A desk robot's forearm has a metal bone and a two-part cover. Needed: the front part for the left arm, 100 a year. From the middle of the elbow axis, in mm, with outward, back and up positive:

- The rear part meets it at depth 0.
- The bone's web has its front face at depth 10. Screws come through it from behind at (0, −33) and (−4, −68) and reach 5.7 past that face.
- The bone's side flanges, 25 over their outer faces, start at depth −3.5 below height −13. Above that they widen to depth −7 at height −7.8, and end in discs of 10.5 radius round the elbow axis.
- Between the discs sits the elbow servo, 20 × 20, with a nose of 13 radius about the axis. It belongs to the upper arm and swings with it as the elbow bends.
- The wrist axis is at (−9.4, −112.7). Its servo is 20 × 20, leans 6.5° outward and reaches 25 up from the axis. The hand's fork sweeps a 13.5 radius there.
- With the elbow bent 110°, the upper arm's cover lies in front of a line through (depth, height) (−7, −11), (−10, −17), (−12, −20) and (−29, −31).
- Load: handling and knocks only.

The bent elbow shapes the top. The front starts only 4.8 mm ahead of the axis and slopes out to about 17 mm at 31 mm down, so the upper arm folds in without touching. Between the bone's discs the top is cut down to 14.6 mm below the axis, and the servo's nose swings past with 1.6 mm to spare. The lower edge runs parallel to the leaning wrist axis and stops 17.5 mm from it, outside the fork's 13.5 mm sweep.

The bone lies near the back, so the front part reaches it with two long posts, 5.5 mm across, that end on its web. Their 1.7 mm pilot holes are 6.3 mm deep, 0.6 mm more than the screws need. The bone is then clamped between posts and rear part, and the cover can't slide along it.

PA12 powder printing suits long posts inside a thin faceted skin, and 100 a year wouldn't pay for a mould. The skin is 1.2 mm, and 1.8 mm at the parting. A 1.5 mm tongue lines up the two parts. Paint covers the grain.

The part in CadQuery (millimetres):

```python
"""Left forearm front."""

import math

import cadquery as cq

FOREARM, WRIST_IN, WRIST_TURN = 112.7, 9.4, 6.5  # the forearm leans back in toward the wrist
CASE_T = 20  # along the shaft
SPAN = 21  # over horn and idler
ARM_W = 20
ARM_NOSE = 13
ARM_TAIL = 25
SHEET, BEND_R = 2, 2
CHEEK_R = 10.5
FORK_PLAY = 0.04
FORK = SPAN + FORK_PLAY
YOKE_W = FORK + 2 * SHEET
TAPPING_PILOT = 1.7
FOREARM_POSTS = [(0, -33), (-4, -68)]
FOREARM_NECK = [(-7, 0), (-7, -7.8), (-3.5, -13)]
WALL = 1.8
THIN_SKIN = 1.2
LIP, LIP_PLAY = 1.5, 0.2  # tongue between two halves
PLAY = 0.3
POST_D = 5.5
LIMB_SCREW_L, LIMB_TIP_ROOM = 9.5, 0.6  # tapping screws of the limbs' shells
FOREARM_SKIN = [(-14.4, -4.8, -10), (14.4, -4.8, -10), (0, -16.6, -31.4), (-19.8, -8.4, -30.1), (17.6, -9, -31.6), (-6.6, -16.8, -95.4), (-19.7, -11.6, -93.9),
                (4.9, -11.8, -96.7), (-14.6, 11.5, -11), (14.6, 11.5, -11), (-10.5, 14.8, -14), (10.5, 14.8, -14), (0, 19, -31.4), (-19.8, 11.5, -30.1),
                (17.6, 11.5, -31.6), (-7.4, 18, -95.3), (-19.7, 13.8, -93.9), (4.9, 13.8, -96.7)]
FOREARM_TONGUE = (-82, -24)


def block(x, y, z):
    """A box between two values each of x, y and z."""
    return (
        cq.Workplane("XY")
        .box(abs(x[1] - x[0]), abs(y[1] - y[0]), abs(z[1] - z[0]), centered=False)
        .translate((min(x), min(y), min(z)))
    )


def rods(d, points, y0, y1):
    """Round bars along y, through points (x, z)."""
    return cq.Workplane("XZ", origin=(0, y0, 0)).pushPoints(points).circle(d / 2).extrude(y0 - y1)


def convex_facets(corners):
    """The outward plane and the ordered corners of each facet of the convex hull."""
    points = [cq.Vector(*corner) for corner in corners]
    found = {}
    for a in points:
        for b in points:
            for c in points:
                normal = (b - a).cross(c - a)
                if normal.Length < 1e-6:
                    continue
                normal = normal.normalized()
                heights = [(p - a).dot(normal) for p in points]
                if max(heights) < 1e-7:
                    found[tuple(h > -1e-7 for h in heights)] = normal
    facets = []
    for members, normal in found.items():
        rim = [p for p, member in zip(points, members) if member]
        centre = sum(rim, cq.Vector(0, 0, 0)) * (1 / len(rim))
        plane = cq.Plane(centre, normal=normal)
        local = [(plane.toLocalCoords(p), p) for p in rim]
        local.sort(key=lambda pair: math.atan2(pair[0].y, pair[0].x))
        facets.append((plane, [p for _, p in local]))
    return facets


def faceted(facets, wall=0):
    """The convex body between corners; with wall, the room inside it."""
    faces = [cq.Face.makeFromWires(cq.Wire.makePolygon(rim, close=True)) for _, rim in facets]
    body = cq.Workplane(obj=cq.Solid.makeSolid(cq.Shell.makeShell(faces)))
    if wall:
        for plane, _ in facets:
            body = body.cut(cq.Workplane(plane).workplane(offset=-wall).rect(400, 400).extrude(100))
    return body


facets = convex_facets(FOREARM_SKIN)
skin = faceted(facets)
front = block((-99, 99), (-99, 0), (-500, 500))

# The wall is thin, and keeps its full thickness beside the parting
room = (
    faceted(facets, THIN_SKIN)
    .cut(block((-99, 99), (-3, 4), (-500, 500)))
    .union(faceted(facets, WALL))
)

# Between the heights of FOREARM_TONGUE, a tongue on the front half stands in a rebate of the rear one
tongue = (
    cq.Workplane("XZ")
    .add(skin.intersect(front).faces(">Y").wires())
    .toPending()
    .offset2D(-WALL / 2 - LIP_PLAY / 2, "intersection")
    .extrude(-LIP)
    .intersect(block((-99, 99), (-99, 99), FOREARM_TONGUE))
)
tongue_room = (
    cq.Workplane("XZ")
    .add(room.intersect(front).faces(">Y").wires())
    .toPending()
    .extrude(-LIP)
)
shell = skin.cut(room).intersect(front).union(tongue.cut(tongue_room))

# Posts, cut off where they meet the skin; tapping screws from behind clamp the spar's web against them
web = ARM_W / 2
head = web + SHEET + WALL
shell = shell.union(rods(POST_D, FOREARM_POSTS, -40, web).intersect(skin))
shell = shell.cut(rods(TAPPING_PILOT, FOREARM_POSTS, head - LIMB_SCREW_L - LIMB_TIP_ROOM, web))

# Room for the elbow's cheeks, servo and yoke
back = ARM_W / 2 - BEND_R + 0.3
neck = [(y - 0.3, z and z - PLAY) for y, z in FOREARM_NECK]
cheeks = cq.Workplane("YZ").circle(CHEEK_R + 0.6).extrude(30, both=True)
elbow = block((-CASE_T / 2 - 0.7, CASE_T / 2 + 0.7), (-30, 30), (-ARM_NOSE - 1.6, 0))
yoke = (
    cq.Workplane("YZ")
    .polyline([(back, 0), *neck, (neck[-1][0], -20), (back, -20)])
    .close()
    .extrude(YOKE_W / 2 + PLAY, both=True)
)

# The room of the wrist's servo, and of the web on its back
wrist = (
    block((-CASE_T / 2 - PLAY, CASE_T / 2 + PLAY), (-ARM_W / 2 - PLAY, ARM_W / 2 + SHEET + PLAY), (0, ARM_TAIL + 1))
    .rotate((0, 0, 0), (0, 1, 0), WRIST_TURN)
    .translate((-WRIST_IN, 0, -FOREARM))
)

result = shell.cut(cheeks).cut(elbow).cut(yoke).cut(wrist)
```
